This rotor lifts one corner of a 40 g indoor quadcopter. Seen from above it turns anticlockwise.

It pushes onto a plain 1 mm motor shaft that stands 5 mm above the motor's face. A fixed bearing tube, 2.5 mm across, rises 0.4 mm from that face and must not be touched. The rotor runs in a duct whose radius is 17.7 mm at 0.2 mm below the face and opens smoothly to 20 mm at 5.7 mm above it. The blade tips must stay below that upper edge.

It should lift 10 g at about 22,000 rpm and 15 g at 27,000 rpm, where the motor gives 0.8 mN m. Owners press it on and pull it off by hand. The motor itself is held with 30 N and must not come out. Rooms are dry, and the blades will hit things. We need 40,000 a year.

Lift within a fixed duct sets the diameter: 35 mm leaves at least 0.5 mm at the blade tips. Four blades share the load. They are pitched about 27 degrees at 8.4 mm radius and 12 degrees at the tip, where the air meets them faster.

I mould it in PP, which fills blades 0.8 mm thick with 0.45 mm edges. No blade overlaps the next in plan, so the mould opens along the shaft.

The 7 mm hub is cored from below, which avoids a thick lump and saves weight. In its middle a 2.8 mm boss grips the shaft with three crush ribs on a 0.92 mm circle. I estimate 20 N to pull it off, below the motor's 30 N. At 0.5 mm radius that carries 10 mN m, far above 0.8. A shoulder stops on the shaft's end and keeps the hub 0.4 mm off the bearing tube.

CAD program (build123d, mm):

```python
"""Propeller anticlockwise.

The origin lies on the shaft's axis at the hub's lower rim, 0.8 mm above the motor's face; z points up.
Only SEAT_Z, MOTOR_Z and HUB_Z are heights above the underside of the craft's feet.
"""

import functools
import math
from build123d import *

SEAT_Z = 2.6
PROP_D, BLADES, BLADE_T, BLADE_EDGE, CAMBER = 35, 4, 0.8, 0.45, 0.05  # PP, which fills blades too thin for ABS and takes up no water
BLADE_CORNER = 0.7
HUB_Z, HUB_D, HUB_H, HUB_SKIRT, HUB_WALL = 19.4, 7, 9.3, 4, 0.85
TIP_D, TIP_HOLE = 1.7, 0.8
HUB_BOSS_D, HUB_BORE, HUB_POCKET = 2.8, 1.3, 6.2
HUB_RIBS, HUB_RIB_D, HUB_RIB_ANGLE, HUB_RIB_RAMP = 3, 0.92, 30, 0.6
BLADE = [(1.8, -1.5, 0.7, 2, 4.6), (4, -1.7, 0.7, 3.6, 4.6), (6.2, -1.8, 0.7, 4.3, 4.4), (8.4, -1.9, 0.8, 4.5, 4.1),
         (10.7, -2, 0.9, 4.1, 3.7), (13, -2.1, 1.1, 3.4, 3.2), (15.3, -2.2, 1.3, 2.7, 2.8), (17.7, -2.3, 1.5, 2.1, 2.4)]
MOTOR_L = 16
SHAFT_OUT = 5
MOTOR_Z = SEAT_Z + MOTOR_L
HUB_GRIP = MOTOR_Z + SHAFT_OUT - HUB_Z  # the hub stops on the shaft's end, clear of the motor


def slope(degrees):
    return math.tan(math.radians(degrees))


def bow(start, middle, end):
    return Edge.make_bezier(start, middle * 2 - (start + end) / 2, end)


def camber_line(row, sense):
    """Trailing edge, middle and leading edge of a blade's section."""
    x, back_y, back_z, front_y, front_z = row
    back, front = Vector(x, sense * back_y, back_z), Vector(x, sense * front_y, front_z)
    return back, (back + front) / 2 + Vector(0, 0, CAMBER * (front - back).length), front


def blade_section(row, sense):
    back, middle, front = camber_line(row, sense)
    steep = (front - back).length / abs(front.Y - back.Y)
    edge, belly = Vector(0, 0, BLADE_EDGE * steep / 2), Vector(0, 0, BLADE_T * steep / 2)
    return Wire([bow(back + edge, middle + belly, front + edge), Edge.make_line(front + edge, front - edge),
                 bow(front - edge, middle - belly, back - edge), Edge.make_line(back - edge, back + edge)])


def hub_pocket():
    """The hub is cored from below, round the boss that grips the shaft."""
    wide, narrow = HUB_D / 2 - HUB_WALL, HUB_BOSS_D / 2
    with BuildPart() as pocket:
        with BuildSketch(Plane.XZ):
            Polygon((narrow - 0.05, 0), (wide, 0), (wide - 0.1, HUB_SKIRT), (narrow + 0.5, HUB_POCKET), (narrow + 0.05, HUB_POCKET), align=None)
        revolve()
    return pocket.part


def hub_bore():
    """The bore with its ribs, which rise from the mouth as a lead-in; a shoulder for the shaft's end, and a vent to the tip."""
    with BuildPart() as rib:
        with BuildSketch(Plane.XZ):
            Polygon((HUB_BORE / 2, 0), (HUB_BORE, 0), (HUB_BORE, HUB_GRIP), (HUB_RIB_D / 2, HUB_GRIP), (HUB_RIB_D / 2, HUB_RIB_RAMP), align=None)
        revolve(revolution_arc=HUB_RIB_ANGLE)
    with BuildPart() as bore:
        with BuildSketch(Plane.XZ):
            Polygon((0, 0), (HUB_BORE / 2, 0), (HUB_BORE / 2, HUB_GRIP - (HUB_BORE - TIP_HOLE) / 2), (TIP_HOLE / 2, HUB_GRIP), (TIP_HOLE / 2, HUB_H), (0, HUB_H), align=None)
        revolve()
        with PolarLocations(0, HUB_RIBS, start_angle=60 - HUB_RIB_ANGLE / 2):
            add(rib.part, mode=Mode.SUBTRACT)
    return bore.part


@functools.cache
def propeller(sense):
    with BuildPart() as blade:
        loft([Face(blade_section(row, sense)) for row in BLADE])
        with BuildSketch() as plan:  # the tip: an arc about the axis, with round corners
            edges = [[(row[0], sense * (row[k] + way * 0.03)) for row in BLADE[-2:]] for k, way in ((1, -1), (3, 1))]
            Polygon(*[(0, -sense * PROP_D / 4), *edges[0], *edges[1][::-1], (0, sense * PROP_D / 4)][::sense], align=None)
            with Locations(Rot(0, 0, 180)):
                Circle(PROP_D / 2, mode=Mode.INTERSECT)
            fillet(plan.vertices().sort_by(Axis.X)[-2:], BLADE_CORNER)
        extrude(amount=HUB_H, mode=Mode.INTERSECT)
    with BuildPart() as prop:
        with BuildSketch(Plane.XZ):
            with BuildLine():
                shoulder, tip = (HUB_D / 2 - HUB_SKIRT * slope(0.5), HUB_SKIRT), (TIP_D / 2, HUB_H)
                Polyline(tip, (0, HUB_H), (0, 0), (HUB_D / 2, 0), shoulder)
                Bezier(shoulder, (HUB_D / 2 - 0.06, HUB_H - 2.6), (HUB_D / 2 - 1, HUB_H - 0.5), tip)
            make_face()
        revolve()
        with PolarLocations(0, BLADES):
            add(blade.part)
        add(hub_pocket(), mode=Mode.SUBTRACT)
        add(hub_bore(), mode=Mode.SUBTRACT)
    return prop.part


result = propeller(1)
```
